This plate closes a wafer tool's loading opening and carries the pod's own door away. SEMI E62 sets its face at 365 x 307 mm. Measure from its middle, seen from the pod.

It stands in a frame opening of 369 x 311 mm with 20 mm corner radii and must not touch it. Latch keys with 13.6 mm shanks pass at 129 mm left and right. Suction cups, 54 mm across and 8 mm high, sit 70 left, 105 up and 70 right, 105 down; their lips should stand 2 mm proud. Each is held by a pin with a 10 mm stem.

A lift arm bolts on behind with four M5 screws, 7.5 mm either side, at 81.5 and 131.5 mm down, and two 4 mm dowels at 73.5 and 143.5 down. Latch drive and wafer mapper also screw on behind, with M3 and M4. The arm pulls it shut with 129 N. The front faces wafers. 300 a year.

Wafers face this plate, so its front should have no screws. All the threads are blind and come from behind. The deepest M4 core hole goes in 12.4 mm, which a thickness of 15 mm covers with 2.6 mm to spare.

It is milled from 6061-T6 and anodised. Corner radii of 18 mm keep the gap to the frame at 2 mm all round, and the front edge has a 1 mm chamfer.

The cups lie in round seats, 57 mm across and 6 mm deep. Their lips stand 2 mm proud and have room to fold flush when the pod's door arrives. The key holes are 14 mm, just over the shanks. Reamed holes for the arm's dowels fix the door's position, so the screws need only clamp.

Pockets 9 mm deep in the back save about 0.4 kg where nothing is attached, and leave 6 mm.

The part in CadQuery (millimetres):

```python
"""Port door. SEMI E62 port door."""

import math
import cadquery as cq

UP = (0, 0, 1)
FRONT = (0, -1, 0)
BACK = (0, 1, 0)
LEFT = (-1, 0, 0)
RIGHT = (1, 0, 0)


def both(size, about=0):
    return (about - size, about + size)


def grid(us, vs):
    return [(u, v) for u in us for v in vs]


def row(count, pitch, about=0):
    return [about + (k - (count - 1) / 2) * pitch for k in range(count)]


PITCH = {2: 0.4, 3: 0.5, 4: 0.7, 5: 0.8, 6: 1, 8: 1.25, 10: 1.5}
THIN_NUT = {5: 2.7, 6: 3.2, 8: 4, 10: 5}
SLIP = 0.02
POCKET_R, POCKET_DEPTH = 9, {"plate": 9, "table": 7, "side": 11, "dock": 11, "door": 9}
DOWEL_D = 4
DOWEL_PROUD = 6
LINK_GUIDE = {"pitch": 40}
LATCH_CYLINDER = {"stroke": 35, "length": 85, "thread": 8, "hole_offset": 17.5, "port_side": FRONT}
MAPPER_CYLINDER = {"stroke": 10, "length": 50, "thread": 5, "hole_offset": 12, "port_side": BACK}
CYLINDER_HOLE_AT = 18
ROD_SHOULDER = 6
ROD_NUT_AT = ROD_SHOULDER + 1  # free thread to set the rod's end by
FAB_FLOOR = -55
SEAT_Z = FAB_FLOOR + 900  # SEMI E15.1 horizontal datum plane
DOOR_Z = SEAT_Z + 166.5
KEY_TURN = 90  # SEMI E62
GEAR_MODULE = 1.5
PINION_TEETH = 26
PINION_R = GEAR_MODULE * PINION_TEETH / 2
LATCH_STROKE = PINION_R * math.radians(KEY_TURN)
KEYS = grid(both(129), [0])  # SEMI E62, from the door's middle
CUPS = [(-70, 105), (70, -105)]  # SEMI E62 registration pins
DOOR_W = 365
DOOR_H = 307
DOOR_T = 15
DOOR_R = 18
SENSOR_BOARD_HOLES = grid(both(28), both(12))
COLLAR_L = 16
SHAFT_Z = 655
ARM_DOOR_SCREWS = grid(both(7.5), [225, 275])
ARM_DOWELS = grid([0], [213, 283])
CUP_D = 54
CUP_RECESS = 6
CUP_SEAT_D = CUP_D + 3
CUP_STEM_D = 10
KEY_WAY = 14
KEY_BLOCK_HOLES = grid(both(17), [0])
KEY_BLOCK_DOWELS = [(-12, -7.5), (12, 7.5)]
THROW, LATCH_SPARE = LATCH_STROKE / 2, (LATCH_CYLINDER["stroke"] - LATCH_STROKE) / 2
RACK_L = 33
LINK_Z = 20
LINK_RAIL_L = 110
LATCH_Z = 68
LINK_L = 2 * KEYS[1][0] + RACK_L
LATCH_STOP_HOLES = grid([0], both(10))
LATCH_STOP_REACH = 12
DOOR_POSTS = grid(both(140), both(130))
DOOR_POCKETS = [((25, 125), (62, 140)), ((5, 62), (-45, 0)), ((105, 160), (-100, -55)), *[(both(19, x), (48, 118)) for x in both(152)]]
DOOR_BOARD_AT = (-60, -24)
MAPPER_LEAD_WAY = (9, -110)
PIVOT_Z, STOW_ANGLE, CRANK = -55, 8, 16
CRANK_DROP = CRANK * math.tan(math.radians(STOW_ANGLE))
PILLOW_X = 165
PILLOW_HOLES = grid([5], both(15))
CRANK_X = -70
CLEVIS_PIN_Z = 21
TAIL_X = -125
TAIL_L = 34
YOKE_SCREWS = grid(both(15.5), [-25])
STOW_BUMPER_AT = (0, -TAIL_L)
MAP_SPARE = 2
LATCH_REGULATOR = {"at": (-12, 134), "holes": grid(both(24), [0])}  # on the door's back


def on(points, *seats):
    """Points of a fitted unit as x and z on the door's back; a seat is its place and the way its x runs."""
    return [
        (x + u * along[0] + v * along[2], z + u * along[2] - v * along[0])
        for (x, z), along in seats
        for u, v in points
    ]


def shifted(points, dx, dz):
    return [(x + dx, z + dz) for x, z in points]


def pocketed(body, fields, depth):
    for us, vs in fields:
        pocket = (
            cq.Workplane("XZ")
            .center(sum(us) / 2, sum(vs) / 2)
            .rect(us[1] - us[0], vs[1] - vs[0])
            .extrude(depth)
            .edges("|Y")
            .fillet(POCKET_R)
        )
        body = body.cut(pocket)
    return body


def drilled(body, points, d, depth):
    """Holes from the door's back toward the front."""
    return body.cut(cq.Workplane("XZ").pushPoints(points).circle(d / 2).extrude(depth))


def tapped(body, points, d, depth):
    """Blind threads; the core hole runs two pitches deeper."""
    body = drilled(body, points, d, depth)
    return drilled(body, points, round(d - PITCH[d], 1), depth + 2 * PITCH[d])


def reamed(body, points, d, depth):
    """Blind seats; the drill runs 0.5 deeper than the reamer."""
    body = drilled(body, points, d, depth)
    return drilled(body, points, round(d - 0.2, 1), depth + 0.5)


def dowel_holes(body, points):
    return reamed(body, points, DOWEL_D + SLIP, DOWEL_PROUD + 1)


def rail_holes(guide, length):
    return grid(row(math.ceil(length / guide["pitch"]), guide["pitch"]), [0])


def cylinder_holes(size):
    aside = size["port_side"][1] * size["hole_offset"]
    return [(-CYLINDER_HOLE_AT, -aside), (CYLINDER_HOLE_AT - size["length"], aside)]


KEY_SEATS = [(key, RIGHT) for key in KEYS]
LINK_RAIL_SEAT = ((0, LINK_Z), RIGHT)
LATCH_CYLINDER_SEAT = ((-THROW - COLLAR_L / 2 - THIN_NUT[LATCH_CYLINDER["thread"]] - ROD_NUT_AT - LATCH_SPARE, LATCH_Z), RIGHT)
LATCH_STOP_SEATS = [((x, LINK_Z), inward) for x, inward in zip(both(LINK_L / 2 + THROW + LATCH_STOP_REACH), (RIGHT, LEFT))]
LATCH_REGULATOR_SEAT = (LATCH_REGULATOR["at"], RIGHT)
PILLOW_SEATS = [((-PILLOW_X, PIVOT_Z), LEFT), ((PILLOW_X, PIVOT_Z), RIGHT)]
CLEVIS_Z = PIVOT_Z - CRANK_DROP - CLEVIS_PIN_Z
RISER_SEAT = ((CRANK_X, CLEVIS_Z - THIN_NUT[MAPPER_CYLINDER["thread"]] - ROD_NUT_AT - MAP_SPARE), UP)
DOOR_BOARD_SEAT = (DOOR_BOARD_AT, RIGHT)
DOOR_MOUNTS = [(12, 104), *grid(both(155), [MAPPER_LEAD_WAY[1]]), (-8, -26)]
BRIDGE_POSTS = grid([75], [-8, 50]) + [(-62, 36.5)]
LEAD_POSTS = [(-95, -72), (120, -44)]  # these carry the mapper's leads over its spindle

door = (
    cq.Workplane("XZ")
    .rect(DOOR_W, DOOR_H)
    .extrude(DOOR_T)
    .edges("|Y")
    .fillet(DOOR_R)
    .faces("<Y")
    .edges()
    .chamfer(1)
)
door = pocketed(door, DOOR_POCKETS, POCKET_DEPTH["door"])
door = door.cut(
    cq.Workplane("XZ", origin=(0, -DOOR_T, 0))
    .pushPoints(CUPS)
    .circle(CUP_SEAT_D / 2)
    .extrude(-CUP_RECESS)
)
door = drilled(door, CUPS, CUP_STEM_D, DOOR_T)
door = drilled(door, KEYS, KEY_WAY, DOOR_T)
door = dowel_holes(door, on(KEY_BLOCK_DOWELS, *KEY_SEATS))
door = tapped(door, on(rail_holes(LINK_GUIDE, LINK_RAIL_L), LINK_RAIL_SEAT), 3, 8)
door = tapped(door, on(KEY_BLOCK_HOLES, *KEY_SEATS) + on(PILLOW_HOLES, *PILLOW_SEATS) + DOOR_POSTS, 4, 11)
door = tapped(door, on(cylinder_holes(LATCH_CYLINDER), LATCH_CYLINDER_SEAT) + on(cylinder_holes(MAPPER_CYLINDER), RISER_SEAT), 4, 11)
door = tapped(door, shifted(YOKE_SCREWS + [STOW_BUMPER_AT], TAIL_X, PIVOT_Z), 4, 11)
door = tapped(door, on(LATCH_STOP_HOLES, *LATCH_STOP_SEATS), 3, 9)
door = tapped(door, shifted(ARM_DOOR_SCREWS, 0, SHAFT_Z - DOOR_Z), 5, 10)
door = dowel_holes(door, shifted(ARM_DOWELS, 0, SHAFT_Z - DOOR_Z))
door = tapped(door, DOOR_MOUNTS + BRIDGE_POSTS + LEAD_POSTS + on(SENSOR_BOARD_HOLES, DOOR_BOARD_SEAT), 3, 8)
door = tapped(door, on(LATCH_REGULATOR["holes"], LATCH_REGULATOR_SEAT), 3, 8)

result = door
```
